This lid closes a robotic mower's electronics tub against water jets and carries the floating shell; we need 5,000 a year. Coordinates are x, y, z in mm from the ground under the rear axle, nose at −y.

- Tub rim: z = 170, 300 wide in front, 360 behind, y −408 to 128, wall 4. A 4 mm soft cord lies in a 3 mm groove up to 6 outside the outline; 18 screws of 4.2 mm stand beyond it.
- Wiring inside reaches z = 200, the cutter's lift z = 248 over x ±75, y −300 to −105.
- Four shell posts at (±88, −358) and (±122, 60): plungers 23.5 across slide 23 deep below z = 205. Sensors inside read their magnets. Each post pulls up to 42 N on its cap, which two 2.9 mm screws hold, 21 to either side along x.
- Antenna plate, 100 across: (0, −225, 265).
- At z = 272: stop button's switch, M12, (0, −4); keypad gland, M16, (0, 62).
- M16 sockets: (0, −345), (±32, −345), (−80, 104).
- M12 antenna gland (42, −118) and vent (75, 103).
- Console over the controls: four 4.2 mm screws at z = 272, (±38.5, 32) and (±38.5, 78).
- Bump sensor's board, under the roof at (126, −185): two 2.9 mm screws, 26 to either side along y. It reads a magnet in the shell through the roof.

The wiring sets the main roof at 205 mm with a 3.5 mm wall. Only the cutter's lift and the controls need more height, so a hump rises to 257 mm and a tower to 272 mm, and the rest stays low under the shell.

It is injection moulded in PC-ABS, which shrinks little and keeps the sealing flange flat. The flange reaches 21 mm beyond the tub's outline, to take the screws outside the seal. A lip dips 4 mm into the tub with 0.4 mm of play and centres the lid.

The post wells are blind, 24 mm wide with a 3 mm floor. The sensors read the magnets through that floor, so neither a wire nor a leak path passes there. Two ribs 10 mm deep stiffen the roof across its width.

A sleeve 27 mm high round the stop switch guides its button, and a slot in its side drains it. Every threaded fitting passes a plain round hole in a flat face, where a sealing ring can lie.

The model, in CadQuery:

```python
"""Lid."""

import math
import cadquery as cq

SIDES = (1, -1)  # left, right
BUMP_AT = (126, -185)
BIG, SMALL = dict(clear=4.8, pilot=3.4, boss=8.6), dict(pilot=2.35, boss=6.2)  # holes and bosses for 4.2 and 2.9 mm screws in plastic
TUB_PLAN = [(120, -408, 22), (150, -370, 22), (150, -110, 20), (180, -80, 20), (180, 70, 22), (160, 128, 22)]
TUB_WALL = 4
RIM_Z = 170
RIM_WIDTH = 21
LID_SCREWS = [(62, -422.5), (148, -396), (164.5, -315), (164.5, -220), (164.5, -125), (194.5, -50), (194.5, 50), (140, 142.5), (45, 142.5)]
LID_WALL, LID_TOP = 3.5, 205
HUMP, HUMP_TOP = (176, 212, 30, 0, -204), 257
TOWER, TOWER_TOP = (100, 126, 14, 0, 31), 272
LID_SOCKETS = {"camera": (-32, -345), "charge": (0, -345), "front light": (32, -345), "tail light": (-80, 104)}  # sealed M12 connectors with M16 panel threads; the two lights' are alike, the others differ in coding or number of pins
SOCKET_HOLE = 16.2
ANTENNA_GLAND = (42, -118, HUMP_TOP)
KEYPAD_GLAND = (0, 62)
VENT = (75, 103)
GLAND_HOLE = 12.2
HALL_SCREWS = 20
HALL_GAP = 2.5
BUMP_SCREWS = 26
ANTENNA_AT = (0, -225)
PLANE_Z = 265
ANTENNA_SCREW_R = 30
CONSOLE_LEGS = [(38.5, 32), (38.5, 78)]
STOP_Y = -4
STOP_STEM = 21
STOP_SLEEVE = 27
POSTS = [(88, -358), (122, 60)]
POST_WELL = 24
POST_DEPTH = 23
POST_SCREWS = 21


def tan(degrees):
    return math.tan(math.radians(degrees))


def polar(radius, degrees):
    return radius * math.cos(math.radians(degrees)), radius * math.sin(math.radians(degrees))


def circle_of(radius, count, start=0):
    return [polar(radius, start + k * 360 / count) for k in range(count)]


def both(points):
    """These places on the left, each followed by its twin on the right."""
    return [(side * p[0], *p[1:]) for p in points for side in SIDES]


def whole(corners):
    """An outline from the corners of its left half."""
    return [*corners, *((-c[0], *c[1:]) for c in reversed(corners))]


def oblong(width, length, radius, x=0, y=0):
    return [(x + a * width / 2, y + b * length / 2, radius) for a, b in ((1, -1), (1, 1), (-1, 1), (-1, -1))]


def sketch(corners, z=0, grow=0):
    """The counterclockwise outline through corners (x, y, radius), offset outward by grow, at the height z."""
    points = [cq.Vector(x, y, 0) for x, y, _ in corners]
    turns = []
    for k, corner in enumerate(corners):
        into = (points[k] - points[k - 1]).normalized()
        out = (points[(k + 1) % len(points)] - points[k]).normalized()
        at = points[k] + (into + out).cross(cq.Vector(0, 0, 1)) * (grow / (1 + into.dot(out)))
        radius = max(corner[2] + grow * math.copysign(1, into.cross(out).z), 0.3)
        half = math.acos(into.dot(out)) / 2
        turns.append((
            at - into * (radius * math.tan(half)),
            at + (out - into).normalized() * (radius * (1 / math.cos(half) - 1)),
            at + out * (radius * math.tan(half)),
        ))
    outline = cq.Workplane("XY", origin=(0, 0, z)).moveTo(turns[-1][2].x, turns[-1][2].y)
    for start, middle, end in turns:
        outline = outline.lineTo(start.x, start.y).threePointArc((middle.x, middle.y), (end.x, end.y))
    return outline.close()


def prism(corners, z0, z1, draft=0, grow=0, edge=0):
    """An outline drawn from z0 to z1. It narrows toward z1 by the draft, and its upper edge is rounded."""
    solid = sketch(corners, z0, grow).extrude(z1 - z0, taper=draft)
    return solid.faces(">Z").edges().fillet(edge) if edge else solid


def turned(corners):
    """A half section (radius, z), revolved about Z."""
    return cq.Workplane("XZ").polyline(corners).close().revolve(360, (0, 0, 0), (0, 1, 0))


def peg(d, z0, z1, draft=1):
    """A round of diameter d at z0 that narrows toward z1: a boss, or the pin that cores a hole."""
    return turned([(0, z0), (d / 2, z0), (d / 2 - abs(z1 - z0) * tan(draft), z1), (0, z1)])


def pilot(d, mouth, floor):
    """A cored screw hole with a lead-in, from its mouth to its floor."""
    way = math.copysign(1, floor - mouth)
    return turned([(0, mouth), (d / 2 + 0.45, mouth), (d / 2 + 0.05, mouth + way * 0.5), (d / 2 + 0.05 - abs(floor - mouth) * tan(0.6), floor), (0, floor)])


def placed(shape, places):
    return cq.Workplane("XY").pushPoints(places).eachpoint(lambda loc: shape.val().moved(loc))


def add_bosses(body, places, tip, root, floor, screw):
    """Screw bosses from their tip to their root, cored as far as floor."""
    body = body.union(placed(peg(screw["boss"], tip, root, -1), places))
    return body.cut(placed(pilot(screw["pilot"], tip, floor), places))


def shifted(points, by):
    return [(x + by[0], y + by[1]) for x, y in points]


HALL_Z = LID_TOP - POST_DEPTH - 3 - HALL_GAP  # the upper side of the posts' Hall boards
BUMP_BOARD_Z = LID_TOP - LID_WALL - HALL_GAP
BUMP_BOARD_SCREWS = shifted([(0, side * BUMP_SCREWS) for side in SIDES], BUMP_AT)
CAP_SCREWS = [(x + side * POST_SCREWS, y) for x, y in both(POSTS) for side in SIDES]
POST_HALL_SCREWS = [(x, y + side * HALL_SCREWS) for x, y in both(POSTS) for side in SIDES]
ANTENNA_SCREWS = shifted(circle_of(ANTENNA_SCREW_R, 3, 90), ANTENNA_AT)

plan, under, lip = whole(TUB_PLAN), LID_TOP - LID_WALL, -TUB_WALL - 0.4
lid = (
    prism(plan, RIM_Z, RIM_Z + LID_WALL, 2, RIM_WIDTH)
    .union(prism(plan, RIM_Z, LID_TOP, 2, lip, edge=7))
    .union(prism(plan, RIM_Z, RIM_Z - 4, 12, lip))
    .union(prism(oblong(*HUMP), under, HUMP_TOP, 2, edge=7))
    .union(prism(oblong(*TOWER), under, TOWER_TOP, 2, edge=4))
    .cut(prism(plan, RIM_Z - 4, under, 2, lip - LID_WALL + 0.1, edge=7 - LID_WALL))
)
ribs = (
    cq.Workplane("XY", origin=(0, 0, under + 1))
    .pushPoints([(0, -325), (0, -75)])
    .rect(286, 2.6)
    .extrude(-11, taper=0.6)
)
lid = (
    lid.union(ribs)
    .cut(prism(oblong(*HUMP), under - 1, HUMP_TOP - LID_WALL, 2, -LID_WALL, edge=3.5))
    .cut(prism(oblong(*TOWER), under - 1, TOWER_TOP - LID_WALL, 2, -LID_WALL, edge=1))
    .cut(placed(peg(BIG["clear"], RIM_Z, RIM_Z + LID_WALL, -1), both(LID_SCREWS)))
)

# the posts' wells
lid = (
    lid.union(placed(peg(POST_WELL + 6, LID_TOP - POST_DEPTH - 3, under + 1, -1), both(POSTS)))
    .cut(placed(peg(POST_WELL, LID_TOP - POST_DEPTH, LID_TOP, -0.6), both(POSTS)))
    .union(placed(peg(SMALL["boss"], LID_TOP - 10, under + 1, -1), CAP_SCREWS))
    .cut(placed(pilot(SMALL["pilot"], LID_TOP, LID_TOP - 8), CAP_SCREWS))
)
lid = add_bosses(lid, POST_HALL_SCREWS, HALL_Z, under + 1, under, SMALL)
lid = lid.union(placed(peg(SMALL["boss"], LID_TOP - 1, BUMP_BOARD_Z + 11), BUMP_BOARD_SCREWS))
lid = add_bosses(lid, BUMP_BOARD_SCREWS, BUMP_BOARD_Z, under + 1, BUMP_BOARD_Z + 9, SMALL)

# on the hump and the tower
lid = add_bosses(lid, ANTENNA_SCREWS, PLANE_Z, HUMP_TOP - 1, HUMP_TOP - 0.5, SMALL)
flare = 2 * STOP_SLEEVE * tan(0.6)
drain = (
    cq.Workplane("XY", origin=(0, STOP_Y + STOP_STEM / 2 + 2, TOWER_TOP + STOP_SLEEVE))
    .rect(3 + flare, 8 + flare)
    .extrude(-STOP_SLEEVE, taper=0.6)
)
lid = (
    lid.union(peg(STOP_STEM + 5, TOWER_TOP - 1, TOWER_TOP + STOP_SLEEVE).translate((0, STOP_Y, 0)))
    .cut(peg(STOP_STEM + 0.3, TOWER_TOP, TOWER_TOP + STOP_SLEEVE, -0.6).translate((0, STOP_Y, 0)))
    .cut(drain)  # drains the stop button's sleeve
    .union(placed(peg(BIG["boss"], TOWER_TOP - 14, TOWER_TOP - 1, -1), both(CONSOLE_LEGS)))
    .cut(placed(pilot(BIG["pilot"], TOWER_TOP, TOWER_TOP - 11.5), both(CONSOLE_LEGS)))
    .cut(placed(peg(GLAND_HOLE, -LID_WALL, 0, -0.6), [ANTENNA_GLAND, (*VENT, LID_TOP), (0, STOP_Y, TOWER_TOP)]))  # for M12 threads
    .cut(placed(peg(SOCKET_HOLE, -LID_WALL, 0, -0.6), [*((*at, LID_TOP) for at in LID_SOCKETS.values()), (*KEYPAD_GLAND, TOWER_TOP)]))  # for M16 threads
)

result = lid
```
